The soil corer on our lander's arm is driven by a spring and held cocked by one pin, which an actuator pulls out. Give that actuator a seat on the corer's barrel.

The barrel is 36 outside and 30 inside. A 4.1 mm hole crosses its wall, 57 from its base. Between the base flange, which ends at 8, and the nose at 108, the outside is free.

The actuator weighs 69 g. It has an M10 thread 11 long, a shoulder behind that, and a 4 mm pin whose tip is 18 ahead of the shoulder. The tip must end 12 from the barrel's axis, in line with the hole. The spring loads the pin with 216 N along the barrel.

Keep it light, since it rides at the arm's end. The barrel's thin wall must not be cut further. Vacuum and dust. We build one a year.

With the tip 12 from the axis and 18 ahead of the shoulder, the shoulder has to sit 30 from the axis. A thread can't go in a 3 mm wall, so I put a ring round the barrel with a lug that ends at 30.

It is milled from aluminium 7075-T6, 16 high. The ring is 42 across with a 36.06 bore, and is bonded on while the pin stands in the barrel's hole, which lines the two up without a jig. The lug is 18 wide and tapped M10 right through, which leaves 3 mm of metal above and below the thread. Fillets of 6 join lug and ring.

The barrel's hole takes most of the pin's load. Even if the bond took all 216 N, its area of π × 36 × 16 = 1,800 mm² would see 0.12 MPa.

The model, in CadQuery:

```python
"""Puller collar."""

import cadquery as cq

BARREL_D = 36
LUG = 30
LUG_T = 16


def make_puller_collar():
    """Bonded on the barrel, with the release pin standing in the barrel's hole. z = 0 is on the pin's axis, 57 from the barrel's base."""
    lug = cq.Workplane("XY").box(LUG, 18, LUG_T, centered=(False, True, True))
    pin_hole = cq.Workplane("YZ").circle(10 / 2).extrude(LUG)
    return (
        cq.Workplane("XY")
        .circle(BARREL_D / 2 + 3)
        .extrude(LUG_T / 2, both=True)
        .union(lug)
        .edges("|Z")
        .edges("<X")
        .fillet(6)
        .faces(">Z")
        .workplane(origin=(0, 0, 0))
        .hole(2 * (BARREL_D / 2 + 0.03))
        .cut(pin_hole)
    )


result = make_puller_collar()
```
